Two floor legs of a pallet stacker need a tie between them, close to the mast. Measure from the truck's middle line, the legs' underside and the rear face of the mast columns.

The legs are 50 thick steel plates. Their inner faces stand 140 either side of the middle, flat and parallel from 15 to 135 ahead of the datum face. A bar that rises with the mast passes just behind that face, so stay ahead of it. Each leg carries 8.8 kN at its roller, 66 inboard of the column's centroid. Assume that the tie takes all of this twist, about 0.6 kN m.

A 400 g draw-wire encoder stands on top, held by two M5 × 12 screws through 4 mm ears, 42 either side of the middle and 56 ahead of the datum. Indoor use; 100 a year.

The tie is a length of S355 flat bar, 280 × 80 × 50, sawn to fit between the legs, bevelled at both ends and welded to them. At 50 thick it lies flush with both legs above and below, so nothing hangs closer to the floor.

Bending from the legs' twist is 600,000 / (80 × 50² / 6) = 18 MPa, so the bar's own strength doesn't govern. Its welds do: a flush tie leaves no land for fillets above and below. Fillets at the front and rear corners alone, with a throat of 5, would see 600,000 / (2 × 5 × 50² / 6) = 144 MPa at every load, four times the 36 MPa that a fillet's root bears two million times. So the upper and lower edges of both ends are bevelled by 10 at 45 degrees, and the seams are filled flush. With a throat of 8 they see 600,000 / (42 × 80 × 8) = 22 MPa. The 80 width fits within the flat part of the legs, from 16 to 96.

Two blind M5 holes, threaded 11 deep, take the 8 mm of screw that the encoder's ears leave. Being blind, they stay closed towards the floor. The long edges of the upper and lower faces are broken by 0.5.

The model, in FreeCAD:

```python
"""Leg tie, drawn about its own middle, which lies 56 ahead of the columns' rear face and 25 above the legs' underside. x across, y ahead, z up."""

import FreeCAD as App
import Part
from FreeCAD import Vector

PITCH = {3: 0.5, 4: 0.7, 5: 0.8, 6: 1.0, 8: 1.25, 10: 1.5, 12: 1.75, 16: 2.0}
EDGE_BREAK = 0.5  # ground off the cut edges that a hand meets, before welding and coating
LEG_T = 50
LEG_INSIDE = 140


def turned(*corners):
    """A round piece from its half section (radius, z)."""
    points = [Vector(r, 0, z) for r, z in corners]
    face = Part.Face(Part.makePolygon(points + points[:1]))
    return face.revolve(Vector(0, 0, 0), Vector(0, 0, 1), 360)


def blind(part, m, points, depth):
    """Blind tapped holes: thread to depth, the tap drill three pitches further, then its point."""
    core, deep = (m - PITCH[m]) / 2, depth + 3 * PITCH[m]
    tool = turned((0, 0), (m / 2, 0), (m / 2, -depth), (core, -depth), (core, -deep), (0, -deep - 0.6 * core))
    for p in points:
        part = part.cut(tool.translated(Vector(*p)))
    return part


LEG_TIE_W = 80
WIRE_SCREWS = (-42, 42)
TIE_BEVEL = 10  # weld preparations of 45 degrees, above and below at both ends; their seams are filled flush


def leg_tie_blank():
    part = Part.makeBox(2 * LEG_INSIDE, LEG_TIE_W, LEG_T, Vector(-LEG_INSIDE, -LEG_TIE_W / 2, -LEG_T / 2))
    ends = [e for e in part.Edges if e.BoundBox.YLength > LEG_TIE_W - 1]
    part = part.makeChamfer(TIE_BEVEL, ends)
    return blind(part, 5, [(x, 0, LEG_T / 2) for x in WIRE_SCREWS], 11)


def tie_edges(tie):
    """The long edges of the upper and lower faces; those at the ends are welded."""
    return [
        e for e in tie.Edges
        if e.BoundBox.XLength > LEG_INSIDE and abs(abs(e.CenterOfMass.z) - LEG_T / 2) < 0.01
    ]


blank = leg_tie_blank()
result = blank.makeChamfer(EDGE_BREAK, tie_edges(blank))
Part.show(result)
```
